The cast base of a robot is open underneath, and its cable room has to be closed against dust and splashes to IP54.

The underside has a round recess, 284 mm across and 8 mm deep. In its floor is an opening of about 251 mm, with eight tapped M5 holes round it, evenly spaced on a 268 mm circle. A rubber gasket that squeezes to 0.8 mm goes in first. The base then stands on a flat table, so nothing may reach below its sole, screw heads included.

The closure carries no load and comes off only when cables are replaced. One per robot, 300 robots a year.

This is a lid with no load, so the only demands are to press the gasket evenly and to stay inside the recess.

A flat disc of DC01 sheet, 3.04 mm thick, does both. At 282 mm it drops into the 284 mm recess with 1 mm all round. Eight 5.5 mm holes match the casting. They stand about 103 mm apart, and a thinner sheet would bow more between them and ease off the rubber.

In height, gasket 0.8, sheet 3.04 and an M5 button head of 2.75 mm add up to 6.6 mm. The recess is 8 mm deep, so 1.4 mm stays free above the table. A cap screw's 5 mm head would stick out.

The disc is laser cut and painted; it needs no bends and no tooling.

The model, in build123d:

```python
"""Floor plate."""

import math
from typing import NamedTuple
from build123d import *

PITCH = {3: 0.5, 4: 0.7, 5: 0.8, 6: 1, 8: 1.25, 10: 1.5, 12: 1.75, 16: 2}
CLEAR = {3: 3.4, 4: 4.5, 5: 5.5, 6: 6.6, 8: 9, 10: 11, 12: 13.5, 16: 18}
SINK = {3: 6.2, 4: 8, 5: 9.5, 6: 11, 8: 14, 10: 17.5, 12: 20}  # counterbores for cap screws
SHEET = 3.04
FLOOR_PLATE, FLOOR_PLATE_PCD, FLOOR_RECESS = 282, 268, 8


def facing(way, x=0, y=0, z=0):
    """The face at that point which looks along way. Its own x is the piece's x, or y where it looks along x."""
    normal = [0, 0, 0]
    normal["XYZ".index(way[1])] = int(way[0] + "1")
    return Plane((x, y, z), x_dir=(0, 1, 0) if way[1] == "X" else (1, 0, 0), z_dir=normal)


def circle_of(pcd, count, start=0):
    return [(pcd / 2 * math.cos(a), pcd / 2 * math.sin(a)) for a in (math.radians(start + 360 * k / count) for k in range(count))]


def ring_of(pcd, count):
    """A bolt circle that straddles the x axis."""
    return circle_of(pcd, count, 180 / count)


class Holes(NamedTuple):
    """Holes in a face. kind: drill, flat (flat bottom), ream or tap; depth is that of the full size."""
    face: Plane
    spots: list
    d: float
    depth: float
    kind: str = "drill"
    sink: tuple = ()  # a counterbore's diameter and depth
    over: float = 0  # metal that stands above the face
    fine: float = 0  # the pitch of a fine thread
    cone: float = 0  # a countersink's diameter

    @property
    def pitch(self):
        return self.fine or PITCH.get(self.d, 0)

    @property
    def drill(self):
        return {"tap": round(self.d - self.pitch + 0.01, 1), "ream": self.d - 0.2}.get(self.kind, self.d)

    @property
    def drill_depth(self):
        return self.depth + {"tap": 2 * self.pitch, "ream": 1}.get(self.kind, 0)

    def places(self, lift=0):
        return [Location(self.face) * Pos(x, y, lift) for x, y in self.spots]

    def seats(self):
        """Where the heads of screws in these holes bear."""
        return self.places(-self.sink[1] if self.sink else 0)

    def cutters(self):
        tip = 0 if self.kind == "flat" else 0.3 * self.drill
        steps = [(self.sink[0] / 2, self.over), (self.sink[0] / 2, -self.sink[1]), (self.d / 2, -self.sink[1])] if self.sink else [(self.d / 2, self.over)]
        if self.cone:
            steps = [(self.cone / 2 + self.over, self.over), (self.d / 2, (self.d - self.cone) / 2)]
        steps += [(self.d / 2, -self.depth)] + [(self.drill / 2, -self.depth), (self.drill / 2, -self.drill_depth)] * (self.drill != self.d)
        tool = spun([(0, self.over), *steps, (0, -self.drill_depth - tip)])
        return [tool.moved(at) for at in self.places()]


def tapped(face, spots, m, depth, over=0, fine=0):
    return Holes(face, spots, m, depth, "tap", over=over, fine=fine)


def cleared(face, spots, m, depth, sunk=0, over=0):
    return Holes(face, spots, CLEAR[m], depth, sink=(SINK[m], sunk) if sunk else (), over=over)


def machine(*features):
    """Cuts these features from the part that is being built."""
    for feature in features:
        add(feature.cutters(), mode=Mode.SUBTRACT, clean=False)


def spun(profile):
    """A round body about z from its half section (radius, z)."""
    return Solid.revolve(Face(Wire.make_polygon([(r, 0, z) for r, z in profile])), 360, Axis.Z)


def turn(profile, mode=Mode.ADD, on=Plane.XY):
    """Revolves a half section (radius, z) about the z of that plane, in the part that is being built."""
    revolve(on * Face(Wire.make_polygon([(r, 0, z) for r, z in profile])), Axis(on.origin, on.z_dir), mode=mode)


def rod(d, low, high, mode=Mode.ADD, on=Plane.XY, bore=0):
    turn([(bore / 2, low), (d / 2, low), (d / 2, high), (bore / 2, high)], mode, on)


def outline(lobes, inset=0, z=0):
    """A face bounded by round lobes (x, y, radius, join), anticlockwise. join: 0 for a straight tangent to the next lobe, or the radius of a hollow arc."""
    links = []
    for (x, y, r, join), (x2, y2, r2, _) in zip(lobes, lobes[1:] + lobes[:1]):
        a, b, r, r2 = Vector(x, y, z), Vector(x2, y2, z), r - inset, r2 - inset
        span, way = (b - a).length, (b - a).normalized()
        if join:
            big = join + inset
            out = way.rotate(Axis.Z, -math.degrees(math.acos(((r + big) ** 2 + span**2 - (r2 + big) ** 2) / (2 * (r + big) * span))))
            centre = a + out * (r + big)
            p, q = a + out * r, b + (centre - b).normalized() * r2
            links.append((p, q, Edge.make_three_point_arc(p, centre + ((p + q) / 2 - centre).normalized() * big, q)))
        else:
            out = way.rotate(Axis.Z, -math.degrees(math.acos((r - r2) / span)))
            links.append((a + out * r, b + out * r2, Edge.make_line(a + out * r, b + out * r2)))
    rounds = [Edge.make_tangent_arc(before[1], before[2].tangent_at(1), after[0]) for before, after in zip(links, links[1:] + links[:1])]
    return Face(Wire([edge for link, arc in zip(links, rounds) for edge in (link[2], arc)]))


def plate(lobes, thickness, on=Plane.XY, mode=Mode.ADD):
    extrude(on * outline(lobes), thickness, dir=on.z_dir, mode=mode)


FOOT = facing("-Z")
BASE_FLOOR_HOLES = tapped(FOOT.offset(-FLOOR_RECESS), ring_of(FLOOR_PLATE_PCD, 8), 5, 10)


def top(thickness):
    return Plane.XY.offset(thickness)


def through(thickness, spots, m, thread=False, fine=0):
    return tapped(top(thickness), spots, m, thickness + 2.5 * (fine or PITCH[m]), fine=fine) if thread else cleared(top(thickness), spots, m, thickness + 1)


def flat(shape, thickness, *features):
    """shape: lobes, or the diameter of a disc."""
    with BuildPart() as piece:
        if isinstance(shape, list):
            plate(shape, thickness)
        else:
            rod(shape, 0, thickness)
        machine(*features)
    return piece.part


result = flat(FLOOR_PLATE, SHEET, through(SHEET, BASE_FLOOR_HOLES.spots, 5))
```
